Design the sliding bush for the ejector plates of an injection mould. Four carry the plates along fixed pillars, and 400 are made a year.

1. The pillar is hardened steel, 24.96 mm, greased each shift.
2. Two plates, each 25 mm thick, are screwed together face to face. Both have 35 mm bores. The upper one also has a recess in its underside, 41 mm wide and 6.1 mm deep, in which the bush is to be held.
3. At rest there is 4 mm free below the plates. Above them the bush may rise 36 mm before it would strike something at the end of the 40 mm travel.
4. When only the knockout rod on the nozzle axis pushes, which is off-centre, each bush resists a tilting moment of 540 Nm.
5. It must be replaceable by hand once the plates are apart.

Tilt is the real load, and edge pressure falls with the square of the length. A bush only as long as the two plates, 50 mm, would see 6M/dL² = 52 MPa at its ends. At 80 mm it is about 20 MPa, so I use the free space above the plates.

The collar sits part-way along. Below it 24 mm fills the lower plate, stopping 1 mm short of its face. Above, the bush stands 31 mm out of the upper plate, 5 mm inside the limit.

CuSn12 bronze runs well on a hardened, greased pillar. The bush is turned from bar, with bore and seat finished in one chucking so that they share an axis. The bore is 25 mm, for 0.04 mm of play.

The outside is 34.98 mm, a slip fit that needs no press. The 40 × 6 mm collar is trapped between the plates with 0.1 mm of float.

The part in CadQuery (millimetres):

```python
"""Ejector bush."""

import cadquery as cq

SLIP = 0.02
BREAK = 1
EJECTOR_D = 25
SLEEVE_D, SLEEVE_L, SLEEVE_FOOT, SLEEVE_COLLAR, SLEEVE_COLLAR_H = 35, 80, 24, 40, 6

collar = cq.Workplane("XY").circle(SLEEVE_COLLAR / 2).extrude(SLEEVE_COLLAR_H)

result = (
    cq.Workplane("XY", origin=(0, 0, -SLEEVE_FOOT))
    .circle((SLEEVE_D - SLIP) / 2)
    .extrude(SLEEVE_L)
    .union(collar)
    .faces(">Z")
    .workplane()
    .hole(EJECTOR_D)
    .faces("<Z or >Z")
    .edges()
    .chamfer(BREAK)
)
```
